- The removable door of a robot pedestal's electrics, which also carries its controls and fan. Guests can touch it.
- x and y from the panel's middle, y upward.
- It covers an opening 440 mm high, 218 mm wide below and 152 above, in a flat wall that is 290 mm wide below and 200 above.
- The wall has eight M4 threads: x ±115.6 at y −210, ±105.2 at −70, ±94.8 at 70, ±84.4 at 210.
- Emergency stop in a dish from behind: 71 mm square inside, four M4 screws at 85 mm spacing, at y 145.
- Fan, 80 mm square, M4 screws at 71.5 mm spacing, at y −155; it blows out 64 m³/h.
- Two 19 mm push buttons at y −72, x 0 and 50; an M4 earth stud at (−60, −80).
- Yearly need: 300.

A flat door with many holes and little load is a laser job: one sheet of 1.5 mm 5052, with no bends.

Its outline follows the tapering opening with a 15 mm lap on every side, so it is 470 mm high, 250 mm wide below and 180 above, and stays on the flat of the wall. The eight screw holes run down the middle of the lap, 7.5 mm from the edge, and are 4.5 mm wide to allow for error in the wall's threads.

For the stop button the window is 70 mm square, so its edge just covers the dish's 71 mm opening. The buttons get holes of 19.2 mm.

The fan's grille is cut straight into the sheet, which saves a guard: nine slots, 5 mm wide with 3 mm bars, over the fan's 76 mm opening. A 12 mm test finger can't enter, and about 2,760 mm² stay open for the air. The corners are rounded to 10 mm, and the edges are broken because people handle them.

CAD program (build123d, mm):

```python
"""Service panel. With the start button, the brake release switch, the stop button's dish and the fan's grille"""

import math
from build123d import *

CLEAR = {2: 2.4, 2.5: 2.9, 3: 3.4, 4: 4.5, 5: 5.5, 6: 6.6, 8: 9}
SKIN_T = 1.5
BUTTON_Z = 396
RELEASE_X = 50  # the brake release switch, beside the start button
HATCH_Z, HATCH_W, HATCH_TOP_W, HATCH_H, HATCH_LAP, HATCH_ROWS = 468, 250, 180, 470, 15, (-210, -70, 70, 210)
STOP_Y = 145
DISH_CUT = 74
DISH_PITCH = 85
FAN_Y = -155
FAN_W = 80
FAN_PITCH = 71.5
PANEL_STUD = (-60, -80)
BUTTON_Y = BUTTON_Z - HATCH_Z


def hatch_half(y, inset=0):
    """Half the service panel's width at a height on it."""
    return (HATCH_W + HATCH_TOP_W) / 4 - (HATCH_W - HATCH_TOP_W) / 2 * y / HATCH_H - inset


def hatch_outline(inset, radius):
    end = HATCH_H / 2 - inset
    with BuildSketch() as outline:
        Polygon(*[(side * hatch_half(y, inset), y) for side, y in ((-1, -end), (1, -end), (1, end), (-1, end))], align=None)
        fillet(outline.vertices(), radius)
    return outline.sketch


HATCH_SCREWS = [(side * hatch_half(y, HATCH_LAP / 2), y) for side in (-1, 1) for y in HATCH_ROWS]


def square_of(pitch, y=0):
    return [(a * pitch / 2, y + b * pitch / 2) for a in (-1, 1) for b in (-1, 1)]


outline = hatch_outline(0, 10)
with BuildPart() as panel:
    with BuildSketch():
        add(outline)
        with Locations(HATCH_SCREWS + square_of(DISH_PITCH, STOP_Y) + square_of(FAN_PITCH, FAN_Y)):
            Circle(CLEAR[4] / 2, mode=Mode.SUBTRACT)
        with Locations((0, STOP_Y)):
            RectangleRounded(DISH_CUT - 4, DISH_CUT - 4, 6, mode=Mode.SUBTRACT)
        with Locations((0, BUTTON_Y), (RELEASE_X, BUTTON_Y)):
            Circle(9.6, mode=Mode.SUBTRACT)
        with Locations(PANEL_STUD):
            Circle(2, mode=Mode.SUBTRACT)
        for y in range(-32, 33, 8):
            with Locations((0, FAN_Y + y)):
                SlotOverall(round(2 * math.sqrt((FAN_W / 2 - 2) ** 2 - y * y)), 5, mode=Mode.SUBTRACT)
    extrude(amount=SKIN_T)

result = panel.part
```
